An electrical bay at the end of a mobile robot needs a wall against wheel spray, from the floor plate at z 132.8 mm to the frame rails at z 259. Sizes are from the robot's centre and the ground, with x towards the bay's end. The wall starts at x 118.9 on both sides, against the bulkheads that shut off the wheel houses. Light fittings outside it limit it to x 316 and y 276 either way.

At the left corner a safety scanner of 0.65 kg needs a flat seat at 45 degrees through x 291.7, y 251.7. It has four M5 threads, 42 apart across and 34 in height, about z 211, with two 10 mm plugs 11 apart between them. The right corner takes an aerial with an M12 stud at z 215, also facing out at 45 degrees. Cables of 6 and 4 mm leave through the end at y -100, z 245 and y 155, z 146. The robot has two such bays; 200 walls are needed a year.

One strip of 1.9 mm S235 can go right round the bay, so there are no upright seams at the corners to seal. It is laser cut with its holes and takes four 45 degree bends. Its outer faces lie at x 315 and y 275, 1 mm inside the light fittings, and it is 126.2 mm high to meet floor and rails. It is welded to both, and at its ends to the bulkheads.

The rails miss the top of each corner's flat, though. Their inner faces meet at x 294.6 and y 255.3 either way, 4.6 mm outside the flat, which would leave a three-cornered opening about 9 mm long where spray can get in. A triangle of 1.9 mm sheet, 20 mm along its two short sides, shuts each one. It sits against the wall's outer face, flush with the top, and reaches at least 6 mm under both rails. It is welded along all three sides, to the wall and to the rails.

The bends leave a flat about 63 mm wide at each corner. That holds the scanner's 42 mm hole pattern with room for the screw heads. A 26 mm hole in the middle of the pattern passes both plugs, which span 21 mm together, so the scanner can be changed without cutting its leads.

The other corner has one 12.5 mm hole for the aerial's stud. The two cable holes are 12 mm, to take rubber grommets that grip the cables and keep spray out. Both corners have the same bend lines, so the blank is symmetrical but for its holes.

The model, in OpenSCAD:

```openscad
// Bay wall. As it stands in the front bay: it closes the bay from bulkhead to bulkhead and from the floor to the rails, its left corner carries a scanner and its right one an aerial.

$fn = 96;

THIN = 1.9;
PLATE = 4.76;
CLEAR_5 = 5.5;  // clearance hole, ISO 273
HALF_L = 378;
HALF_W = 338;
LEAD_Y = 100;
LEAD_HOLE = 12;
FLOOR_Z = 128;
BAY_X = 117;
FLOOR_TOP = FLOOR_Z + PLATE;
RAIL_Z = 259;
WALL_INSET = 63;
WALL_CABLE_HOLE = 26;
WALL_PATCH = 20;  // short sides of the triangles that shut the corners' tops
WALL_WAYS = [[-LEAD_Y, 245], [155, 146]];  // y and z in the front wall: lead, lights
AERIAL_HOLE = 12.5;
AERIAL_Z = 215;
SCANNER_AT = [320, 280];
SCANNER_W = 80;
SCANNER_HOLES = [42, 34];
SCANNER_PORT_Z = 211;

end = HALF_L - WALL_INSET;
side = HALF_W - WALL_INSET;
flat_at = SCANNER_AT - [1, 1] * SCANNER_W / 2 / sqrt(2);  // middle of the left corner's flat
corner = flat_at.x + flat_at.y;
half = [[end, corner - end], [corner - side, side], [0, side]];

// The bay's outline, drawn in by the outside radius of the bends.
module core() {
    offset(delta = -2 * THIN)
        polygon(concat([for (i = [2:-1:0]) [half[i].x, -half[i].y]], half));
}

// The section of the folded sheet, with inside radius THIN.
module section() {
    difference() {
        offset(r = 2 * THIN) core();
        offset(r = THIN) core();
        translate([-1, -HALF_W]) square([BAY_X + THIN + 1, 2 * HALF_W]);
    }
}

// Puts children on the flat of the left (s = 1) or right (s = -1) corner, x pointing out.
module on_flat(s, z) {
    translate([flat_at.x, s * flat_at.y, z]) rotate(s * 45) children();
}

// A cutter along x, through the sheet.
module hole(d) {
    rotate([0, 90, 0]) cylinder(d = d, h = 4 * THIN, center = true);
}

// A triangle whose long side is rooted in the sheet.
module patch() {
    reach = WALL_PATCH / sqrt(2);
    linear_extrude(THIN)
        polygon([[-THIN / 2, -reach], [0, -reach], [reach, 0], [0, reach], [-THIN / 2, reach]]);
}

union() {
    difference() {
        translate([0, 0, FLOOR_TOP]) linear_extrude(RAIL_Z - FLOOR_TOP) section();
        on_flat(1, SCANNER_PORT_Z) {
            hole(WALL_CABLE_HOLE);
            for (y = [-1, 1], z = [-1, 1])
                translate([0, y * SCANNER_HOLES.x / 2, z * SCANNER_HOLES.y / 2]) hole(CLEAR_5);
        }
        for (way = WALL_WAYS)
            translate([end, way[0], way[1]]) hole(LEAD_HOLE);
        on_flat(-1, AERIAL_Z) hole(AERIAL_HOLE);
    }
    for (s = [1, -1])  // triangles welded on outside the flats, right under the rails
        on_flat(s, RAIL_Z - THIN) patch();
}
```
